Below a robot arm's nose, a round bearing housing ends in a flat face 97 mm across that needs closing against paper dust and stray fingers. The face has a central recess 70 mm wide and, on an 83 mm circle, six M4 threads 8 mm deep alternating with six counterbores for other screws, which should be hidden too. A 46 mm spline nut turns at up to 200 rpm and passes down through the middle, its 68 mm flange ending 1 mm inside the face; nothing else comes nearer than 85 mm below, and no working load reaches any of the 200 made a year.

With no load to carry, this is a flat ring. It takes the housing's full 97 mm, so the edges line up and the counterbores are covered.

The bore is 47 mm. That leaves 0.5 mm all round the turning nut: a narrow gap for dust, with nothing to rub or wear. The inner face stays flat, because the nut's flange stops 1 mm short of it.

Thickness is 4 mm. The six M4 countersinks are 2.25 mm deep, so solid metal remains under each head and the underside is smooth. At 9 mm across they still leave 2.5 mm to the rim.

I turn it from C45 bar, part it off and face it, then drill the holes. Nickel plating protects it where it is handled and seen.

The part in FreeCAD (millimetres):

```python
"""Housing cap, drawn upside down: z = 0 lies against the housing's face, and the countersunk face at z = 4 looks down on the robot."""

import math
import FreeCAD as App
import Part
from FreeCAD import Vector

CLEARANCE = {3: 3.4, 4: 4.5, 5: 5.5, 6: 6.6, 8: 9.0, 10: 11.0, 12: 14.0, 14: 15.5}
SUNK_HEAD = 9.0  # ISO 10642 M4
LEAD_IN = 0.5
CAP_T = 4
HOUSING_D = 97
HOUSING_CIRCLE = 83
SPLINE_NUT_D = 46


def polar(r, angle):
    return r * math.cos(math.radians(angle)), r * math.sin(math.radians(angle))


def ring(circle, count, start=0.0):
    return [polar(circle / 2, start + 360 * k / count) for k in range(count)]


def on_top(points, z):
    """Places on a face that looks up."""
    return [Vector(x, y, z) for x, y in points]


def countersunk(places):
    d = CLEARANCE[4]
    sink_depth = (SUNK_HEAD - d) / 2
    holes = [Part.makeCylinder(d / 2, CAP_T, p - Vector(0, 0, CAP_T)) for p in places]
    sinks = [Part.makeCone(d / 2, SUNK_HEAD / 2, sink_depth, p - Vector(0, 0, sink_depth)) for p in places]
    return holes + sinks


def section(*points):
    """Half of a turned section, (radius, height)."""
    corners = [Vector(r, 0, z) for r, z in points]
    return Part.Face(Part.makePolygon(corners + corners[:1]))


def turn(*points):
    return section(*points).revolve(Vector(0, 0, 0), Vector(0, 0, 1), 360)


HOUSING_CAP_SCREWS = ring(HOUSING_CIRCLE, 6, 30)
HOUSING_CAP_HOLES = countersunk(on_top(HOUSING_CAP_SCREWS, CAP_T))
HOUSING_CAP_BORE = SPLINE_NUT_D + 1


def ring_outside(d, length):
    return [(d / 2 - LEAD_IN, 0), (d / 2, LEAD_IN), (d / 2, length - LEAD_IN), (d / 2 - LEAD_IN, length)]


def turned_ring(d, inside, length, holes):
    part = turn((inside / 2, 0), *ring_outside(d, length), (inside / 2, length))
    for hole in holes:
        part = part.cut(hole)
    return part.removeSplitter()


result = turned_ring(HOUSING_D, HOUSING_CAP_BORE, CAP_T, HOUSING_CAP_HOLES)
Part.show(result)
```
